The drive motor of a laboratory machine stands on a cast housing, leaning up to 35° from upright. It needs a cover against drips, solvent splashes and fingers. Heights are from the housing's shoulder, along the motor.

- Housing: a round spigot, 112.8 mm diameter and 9 mm high, inside a 115 mm shoulder. M3 threads enter it radially at height 4.5, at 30, 150, 210 and 330°.
- Motor: 52 mm diameter, its axis 14 mm off the spigot's centre toward 90°. Its connector ends at height 85, and a 6 mm cable must bend away above or beside it.
- The cable leaves through an M12 gland at height 57, at 60°.
- The motor is rated 40 W and its waste heat must get out.
- 1,500 covers a year. A press tool is not affordable.

A round cup over a round spigot can be spun on a simple chuck, which suits 1,500 a year without a press tool. Aluminium 5052 spins well and spreads the motor's heat over the whole skin. Powder coating protects it from splashes.

The cup is 115 mm in diameter, flush with the shoulder, and 100 mm high in 1 mm sheet. Its 113 mm inside leaves 0.1 mm a side on the spigot. That is bare metal: powder is 0.06 to 0.1 mm thick and could fill the gap, so the inside must be masked for 10 mm up from the rim. Inside it is 99 mm deep, so the connector has 14 mm above it for the cable.

The crown is closed, so drips run off at any lean. Its corner has a 3 mm inside radius for the spinning roller.

After spinning, four 3.4 mm holes for the M3 screws and one 12.5 mm hole for the gland are drilled. The gland's flat seat, 15 mm across, stands 0.5 mm off the round skin at its sides and would let splashes in, so it is bedded in silicone sealant, all round. The bed has to be renewed whenever the gland is taken out. There are no vents; the motor's temperature at full load has to be tested.

The part in CadQuery (millimetres):

```python
"""Motor cover, drawn crown down.

z = 0 is the crown's inside; the rim, which meets the housing's shoulder, is at z = 99.
CUP_TOP (the shoulder), COVER_SCREW_Z and COVER_LEAD_Z are heights from a level 63 mm below the shoulder.
The cover is turned over about y, so an angle a on the housing is drawn at 180 - a.
"""

import cadquery as cq

CLEAR = {2: 2.4, 3: 3.4, 4: 4.5, 5: 5.5, 8: 9}
GLAND_HOLE = 12.5  # the gland's flat seat is bedded in silicone sealant on the round skin
CUP_D = 115
CUP_TOP = 63
COVER_H, COVER_T, COVER_SCREW_Z, COVER_SCREWS = 100, 1, 67.5, (-30, -150, 30, 150)
COVER_LEAD_Z, COVER_LEAD_TURN = 120, 60

cover = (
    cq.Workplane("XY", origin=(0, 0, -COVER_T))
    .circle(CUP_D / 2)
    .extrude(COVER_H)
    .faces("<Z")
    .edges()
    .fillet(3 + COVER_T)
    .faces(">Z")
    .shell(-COVER_T)
)

for z, d, turns in (
    (COVER_SCREW_Z, CLEAR[3], COVER_SCREWS),
    (COVER_LEAD_Z, GLAND_HOLE, [COVER_LEAD_TURN]),
):
    drill = (
        cq.Workplane("YZ", origin=(0, 0, CUP_TOP + COVER_H - COVER_T - z))
        .circle(d / 2)
        .extrude(CUP_D)
    )
    for turn in turns:
        cover = cover.cut(drill.rotate((0, 0, 0), (0, 0, 1), 180 - turn))

result = cover
```
